In a small robot vacuum cleaner a round battery cell, up to 18.6 mm across, 69 long and 40 g, lies on two saddles of a hatch under a flat ABS ceiling, and this part keeps it from rattling and presses it down on the hatch. Taking the line on the ceiling straight above the cell's axis as datum, the cell's top is 1.3 mm below it, the ceiling reaches 9.6 mm to each side, and three wires run along one side from 8.2 mm outward. The hatch is closed by hand and held by one plastic hook, so the push should stay near 2 N; the yearly need is 100,000.

A gap of 1.3 mm that changes with each cell calls for something soft. I take self-adhesive polyurethane foam 2 mm thick, cut on a steel-rule die, so it stays on the ceiling when the cell is changed.

Over the cell's top the foam is squeezed by 0.7 mm, or 35 %. The cell is round, so its surface leaves the foam about 3.5 mm to either side of the top. A width of 8 mm therefore uses all the contact there is, and it stays 4 mm clear of the wires.

At 50 mm long the contact is about 50 x 7 = 350 mm². With some 5 kPa from soft foam that gives a little under 2 N, against the cell's own 0.4 N. The force is an estimate, to be tested with the foam that is bought. The corners are rounded to 1 mm.

CAD program (CadQuery, mm):

```python
"""Cell pad. Its length lies along x; z = 0 is the face toward the cell, and the ceiling with the datum lies at z = 2."""

import cadquery as cq

PAD = (50, 8, 2)  # length, width and thickness of the foam, unsqueezed

pad = cq.Workplane("XY").box(*PAD, centered=(True, True, False)).edges("|Z").fillet(1)

result = pad
```
